To repeat a bend, the lever of a bar bender swings against a loose pin of 10.5 mm, dropped into this fixed part at one of many angles round the hinge axis; a slotted plate on an M10 bolt covers the angles between, with 30 mm of travel. Taking the hinge as datum, a flat steel leg 50 mm wide and 10 mm thick runs out along x and is welded to this part, and two M10 countersunk screws, heads 18.3 mm across and 5 mm high, hold it down at (78.6, ±53.4) mm. The lever slides over its top face, level with the leg's, and a heave puts 4.8 kN sideways on the stop. Stops are wanted over at least 240 degrees, on 3,000 machines a year.

The screws lie 95 mm from the hinge, so the stop holes go on the same circle. Seventeen holes at 16.2 degrees cover 259 degrees. They are 26.8 mm apart, within the slotted plate's 30 mm.

The ring is laser cut from 10 mm S355, as thick as the leg. The stronger grade is for the heave, which bends the ring in its own plane. At 215 mm outside and 165 mm inside, it leaves 7 mm on each side of an 11 mm hole.

The lever must slide over everything, so the countersinks are 21 mm wide and sink the screw heads 0.5 mm below the face. The ring is open where the leg passes, with 0.1 mm free on each side. Its ends have a 7 mm bevel from below, so the main weld lies underneath and only a thin seam on top needs grinding flush.

CAD program (FreeCAD, mm):

```python
"""Index ring. Open where the frame's lower leg is welded in."""

import FreeCAD as App
import Part
from FreeCAD import Vector

STRAP_W = 50
STRAP_T = 10
SMALL_HOLE = 11
RING_OD, RING_ID = 215, 165
RING_PITCH, RING_STEPS = 16.2, 8  # degrees; stop holes to each side of the middle one
WELD_GAP, WELD_BEVEL = 0.1, 7  # at each end of the ring: room for the leg, and a 45 degree groove from below
BOLT_D = 10
BOLT_HOLE = 11
SCREW_HEAD_H = 5
SCREW_SUNK = 0.5  # the lever slides over the heads
RING_R, RING_END = (RING_OD + RING_ID) / 4, STRAP_W / 2 + WELD_GAP
RING_PLACES = [
    App.Rotation(Vector(0, 0, 1), i * RING_PITCH).multVec(Vector(-RING_R, 0, 0))
    for i in range(-RING_STEPS - 1, RING_STEPS + 2)
]
STOP_HOLES, SCREWS = RING_PLACES[1:-1], [RING_PLACES[0], RING_PLACES[-1]]
CSK_D = BOLT_D + 2 * (SCREW_HEAD_H + SCREW_SUNK)

ring = Part.makeCylinder(RING_OD / 2, STRAP_T).cut(Part.makeCylinder(RING_ID / 2, STRAP_T))

side = [(RING_END + WELD_BEVEL, 0), (RING_END, WELD_BEVEL), (RING_END, STRAP_T)]
points = [Vector(0, y, z) for y, z in side + [(-y, z) for y, z in reversed(side)]]
opening = Part.Face(Part.makePolygon(points + points[:1]))
ring = ring.cut(opening.extrude(Vector(RING_OD, 0, 0)))

for p in STOP_HOLES:
    ring = ring.cut(Part.makeCylinder(SMALL_HOLE / 2, STRAP_T, p))

csk_depth = (CSK_D - BOLT_HOLE) / 2  # 90 degree countersink
for p in SCREWS:
    ring = ring.cut(Part.makeCylinder(BOLT_HOLE / 2, STRAP_T, p))
    top = p + Vector(0, 0, STRAP_T)
    ring = ring.cut(Part.makeCone(CSK_D / 2, BOLT_HOLE / 2, csk_depth, top, Vector(0, 0, -1)))

result = ring.removeSplitter()
Part.show(result)
```
